Grip decides how fast our line-following robot gets away, and this tyre provides it. It drives with 0.64 N while carrying 0.84 N, on clean, smooth indoor mats.

It sits on an aluminium hub 25.5 mm in diameter and 22 mm long. Midway along, the hub has a rib 27.5 mm in diameter and 12 mm wide with square shoulders. The wheel turns at 3000 rpm, or 3150 on a fresh battery, and the tyre must neither lift off nor walk sideways. Owners take it off by hand to reach a screw in the rib, so no adhesive.

Once fitted, the outside diameter should be 31 to 32 mm, because it sets the height of the axle. 1000 a year.

The drive needs a friction coefficient of 0.64 / 0.84 = 0.76, so I choose soft silicone, 30 Shore A, pressed in a mould. It is soft enough to strip off the core despite the inner groove.

Without adhesive, stretch must hold it. Bore and groove are 23.9 and 25.9 mm, both 1.6 mm under the hub's sizes, a stretch of 6 to 7 %. At 3150 rpm the spin stress is about 1100 x 4.8² = 25 kPa. With a modulus near 1 MPa that takes up some 2.5 %, so the tyre should stay seated; a spin test must prove it.

The 12 mm groove fits the rib and stops sideways creep. Moulded at 30 mm outside, the tread grows to about 31.4 mm on the hub. It is 19 mm wide, with 0.5 mm radii at the tread's edges.

The part in CadQuery (millimetres):

```python
"""Tyre."""

import cadquery as cq

HUB_D = 25.5
HUB_L = 22
TYRE_W = 19
RIB_D, RIB_W = 27.5, 12  # a rib with square shoulders keys the tyre on the hub
TYRE_Z, RIB_Z = (HUB_L - TYRE_W) / 2, (HUB_L - RIB_W) / 2
TYRE_D, TYRE_EDGE = 30, 0.5  # as moulded; on the hub the tread grows by 0.7 all round
TYRE_STRETCH = 1.6  # on the diameter, 6 to 7 %: in silicone of 30 Shore A half of the grip is left at 3150 rpm
TYRE_BORE, TYRE_GROOVE = HUB_D - TYRE_STRETCH, RIB_D - TYRE_STRETCH

groove = (
    cq.Workplane("XY", origin=(0, 0, RIB_Z - TYRE_Z))
    .circle(TYRE_GROOVE / 2)
    .extrude(RIB_W)
)

tyre = (
    cq.Workplane("XY")
    .circle(TYRE_D / 2)
    .extrude(TYRE_W)
    .edges("%CIRCLE")
    .fillet(TYRE_EDGE)
    .faces(">Z")
    .workplane()
    .hole(TYRE_BORE)
    .cut(groove)
)

result = tyre
```
